- One of two equal side plates that carry a pair of road wheels under a tracked vehicle and let them rock over stones.
- Datum: the pivot's axis. The pivot shaft's seat is 25 mm.
- Two wheel axles with 20 mm ends lie 170 mm fore and aft, 13.3 mm above the pivot.
- A fixed round tube, 40 mm across, crosses 75.3 mm above the pivot. The rocker must swing 8° each way and then stop against it.
- Worst load: 3,040 N upward on one wheel, with the rocker on its stop, shared by the two plates.
- Both plates must match, so that the axles lie parallel.
- Mud and water; 800 a year.

The loads lie in the plate's own plane, so a flat profile is the right form: 6 mm S235, laser cut, with no bends or welds. The laser's holes are not true enough for shaft seats. The 25 mm bore and both 20 mm bores are therefore reamed in one jig, which makes every plate match.

One plate takes 1,520 N at its axle. The arm is deepest near the pivot: 40 mm from it, the section is at least 68 mm deep, and 1,520 x 130 / 4,620 gives 43 MPa. Toward the axles it tapers to ends of 28 mm radius.

The stop costs no extra parts. Two horns rise on either side of the fixed tube, with a curved notch between them that is 42 mm wide and follows the swing. At 8° a horn meets the tube with 1,520 x 170 / 75.3 = 3,430 N per plate. The horns widen toward their roots, where they see about 40 MPa.

CAD program (OpenSCAD, mm):

```openscad
// Rocker. About its pivot: two arms, and two horns that meet the tie at the ends of the swing.

$fn = 96;

BELT_T = 10;
CLEAT_H = 15;
RUN_Z = CLEAT_H + BELT_T;
WHEEL_R = 115;
ROCKER_ARM = 170;
BOGIE_SWING = 8;  // a wider swing would lift the wheels into the upper run
WHEEL_Z = RUN_Z + WHEEL_R;
UCP204_HIGH = 33.3;
BEAM_Z = 160;
PIVOT_Z = BEAM_Z - UCP204_HIGH;
TIE_D = 40;
TIE_Z = 202;
ROCKER_T = 6;
ROCKER_END_R = 28;
ROCKER_BELLY = 27;
SHAFT_D = 20;
PIVOT_SEAT_D = 25;
ROCKER_HORNS = [70, 48];  // half their span at the root and at the tip
SIDES = [-1, 1];

rise = WHEEL_Z - PIVOT_Z;
tie = TIE_Z - PIVOT_Z;
play = 1;
root = ROCKER_HORNS[0];
tip = ROCKER_HORNS[1];
swing = BOGIE_SWING - play / tie * 180 / PI;

function arc(r, from, to, n = 16) =
    [for (i = [0:n]) let (a = from + (to - from) * i / n) r * [cos(a), sin(a)]];

// Slot with round ends, along an arc about the origin
module arc_slot(r, from, to, width) {
    polygon(concat(arc(r - width / 2, from, to), arc(r + width / 2, to, from)));
    for (a = [from, to])
        rotate(a) translate([r, 0]) circle(d = width);
}

module at_ends() {
    for (k = SIDES)
        translate([k * ROCKER_ARM, rise]) children();
}

linear_extrude(ROCKER_T)
    difference() {
        union() {
            polygon([
                [-ROCKER_ARM, rise - ROCKER_END_R],
                [-40, -ROCKER_BELLY],
                [40, -ROCKER_BELLY],
                [ROCKER_ARM, rise - ROCKER_END_R],
                [ROCKER_ARM, rise + ROCKER_END_R],
                [root, rise + ROCKER_END_R],
                [tip, tie + 5],
                [-tip, tie + 5],
                [-root, rise + ROCKER_END_R],
                [-ROCKER_ARM, rise + ROCKER_END_R]
            ]);
            at_ends() circle(ROCKER_END_R);
        }
        arc_slot(tie, 90 - swing, 90 + swing, TIE_D + 2 * play);
        circle(d = PIVOT_SEAT_D);
        at_ends() circle(d = SHAFT_D);
    }
```
